After power-up, a winding machine must find the angle of its spindle. A finger on the spindle's rear end passes a sensor once a turn; this bracket holds the sensor.

Datum: spindle axis, in the rear face of the steel bridge that steadies the bearing housing. Distances run rearward from that face and sideways from the axis.

- Bridge: two M5 threads at axis height, 125 and 145 mm to the side.
- Finger: tip at 70 mm radius, 12 mm wide, its middle 88.3 mm rearward.
- Sensor: M12x1, 45 mm long, 25 g, with two nuts 6 mm thick. It looks square at the axis from the side, 2 mm off the finger's tip; its range is 4 mm.
- In between lie the housing's tail, 65 mm in radius, and a running belt, 63 mm in radius.
- A cover closes the space 140 mm rearward.
- No load but the sensor and its cable. Indoors, 30 a year.

The sensor sits 88 mm behind the face that carries it, with a belt running in between. An angle of sheet steel reaches that far in one piece: a leg on the bridge and an arm straight back past the pulley.

The arm lies 85 mm from the axis. That keeps it 20 mm off the housing and 22 mm off the belt. The sensor then stands 13 mm out of the arm toward the finger, enough for its 6 mm nut. The gap of 2 mm is set with the two nuts, so the bend needn't be exact.

I chose S235, 3.04 mm thick and 24 mm wide, laser-cut and bent once. With 25 g to carry, it needs no rib.

The sensor's hole is 12.5 mm, with 14 mm of arm beyond its centre. Two 5.5 mm holes, 20 mm apart, take the M5 screws; a single screw would let the bracket swing and shift the index.

The part in build123d (millimetres):

```python
"""Index bracket.

The spindle's axis is y = z = 0, and the bridge's rear face lies at x = -234.05. Rearward is -x, and the bracket stands to the side at -y.
"""

from dataclasses import dataclass
from build123d import *

CLEARANCE = {3: 3.4, 4: 4.5, 5: 5.5, 6: 6.6, 8: 9, 10: 11, 12: 13.5, 16: 17.5, 20: 22}
COUNTERBORE = {3: 6.5, 4: 8, 5: 9.5, 6: 11, 8: 14, 10: 17.5, 12: 20, 16: 26}
WAYS = {"+X": (1, 0, 0), "-X": (-1, 0, 0), "+Y": (0, 1, 0), "-Y": (0, -1, 0), "+Z": (0, 0, 1), "-Z": (0, 0, -1)}
CAP = "ISO4762"
FLUSH = "ISO10642"
CUT = Mode.SUBTRACT


@dataclass
class Screws:
    """A set of like screws. way: where the shanks point; seat: the level of the heads' bearing face on that axis;
    spots: their places on the other two axes; grip: from the seat to the tapped piece; sunk: depth of the counterbore."""

    d: int
    length: int
    way: str
    seat: float
    spots: list
    grip: float
    sunk: float = 0
    kind: str = CAP


def span(size, middle=0):
    return (middle - size / 2, middle + size / 2)


def mid(pair):
    return (pair[0] + pair[1]) / 2


def extent(pair):
    return pair[1] - pair[0]


def grid(us, vs):
    return [(u, v) for u in us for v in vs]


GA11 = 3.04
PL5 = 4.76
PL19 = 19.05
PULLEY_X = (-320, -280)
BRIDGE_X = -215
INDEX_X = PULLEY_X[0] - PL5 / 2
INDEX_LEG_Y = -85
INDEX_SCREWS = Screws(5, 12, "+X", BRIDGE_X - PL19 - GA11, grid((INDEX_LEG_Y - 40, INDEX_LEG_Y - 60), [0]), GA11)
SWITCH_BRACKET_W = 24


def point(axis, level, spot=(0, 0)):
    """The point at level on an axis; spot is (y, z) for X, (x, z) for Y and (x, y) for Z."""
    u, v = spot
    return {"X": (level, u, v), "Y": (u, level, v), "Z": (u, v, level)}[axis]


def facing(way, origin=(0, 0, 0)):
    """A place whose z points that way."""
    return Location(Plane(origin, x_dir=(0, 1, 0) if way[1] == "X" else (1, 0, 0), z_dir=WAYS[way]))


def section_plane(axis, level):
    return {"X": Plane.YZ.offset(level), "Y": Plane.XZ.offset(-level), "Z": Plane.XY.offset(level)}[axis]


def rounds(axis, d, levels, spots=((0, 0),), mode=Mode.ADD):
    with Locations(*[facing("+" + axis, point(axis, mid(levels), s)) for s in spots]):
        Cylinder(d / 2, abs(extent(levels)), mode=mode)


def bores(axis, d, levels, spots=((0, 0),)):
    rounds(axis, d, levels, spots, CUT)


def prism(axis, corners, levels, mode=Mode.ADD):
    """Sketches an outline of (u, v) or (u, v, radius) and extrudes it between two levels."""
    with BuildSketch(section_plane(axis, levels[0])) as outline:
        Polygon(*[c[:2] for c in corners], align=None)
        for u, v, r in (c for c in corners if len(c) > 2 and c[2]):
            fillet(outline.vertices().sort_by_distance((u, v, 0))[0], r)
    extrude(outline.sketch, extent(levels), dir=WAYS["+" + axis], mode=mode)


def turned(axis, outline, spot=(0, 0), mode=Mode.ADD):
    """Revolves a closed outline of (diameter, level) about an axis through spot."""
    origin, along = point(axis, 0, spot), WAYS["+" + axis]
    with BuildSketch(Plane(origin, x_dir=along, z_dir=(1, 0, 0) if axis == "Y" else (0, 1, 0))) as half:
        Polygon(*[(level, d / 2) for d, level in outline], align=None)
    revolve(half.sketch, Axis(origin, along), mode=mode)


def folded(axis, path, t, levels):
    """Sheet with square bends of inside radius t. path runs along one face, with the metal on its left."""
    ways = [(Vector(*b) - Vector(*a)).normalized() for a, b in zip(path, path[1:])]
    lefts = [Vector(-w.Y, w.X) * t for w in ways]
    near, far = [path[0]], [tuple(Vector(*path[0]) + lefts[0])[:2]]
    for k, corner in enumerate(path[1:-1]):
        outside = ways[k].cross(ways[k + 1]).Z > 0
        near.append((*corner, 2 * t if outside else t))
        far.append((*tuple(Vector(*corner) + lefts[k] + lefts[k + 1])[:2], t if outside else 2 * t))
    prism(axis, near + [path[-1], tuple(Vector(*path[-1]) + lefts[-1])[:2]] + far[::-1], levels)


def depths(s, start, end):
    sign = 1 if s.way[0] == "+" else -1
    return (s.seat + sign * start, s.seat + sign * end)


def clear(s):
    """Clearance holes for a set of screws, with their counterbores or countersinks."""
    bores(s.way[1], CLEARANCE[s.d], depths(s, 0, s.grip), s.spots)
    if s.kind == FLUSH:
        top, tip = depths(s, -s.sunk, 1.12 * s.d)
        for spot in s.spots:
            turned(s.way[1], [(0, top), (2.24 * s.d + 2 * s.sunk, top), (0, tip)], spot, CUT)
    elif s.sunk:
        bores(s.way[1], COUNTERBORE[s.d], depths(s, -s.sunk, 0), s.spots)


face = BRIDGE_X - PL19
with BuildPart() as p:
    folded("Z", [(face, INDEX_LEG_Y - 70), (face, INDEX_LEG_Y), (INDEX_X - 14, INDEX_LEG_Y)], GA11, span(SWITCH_BRACKET_W))
    bores("Y", 12.5, (INDEX_LEG_Y - GA11, INDEX_LEG_Y), [(INDEX_X, 0)])  # sensor M12x1
    clear(INDEX_SCREWS)

result = p.part
```
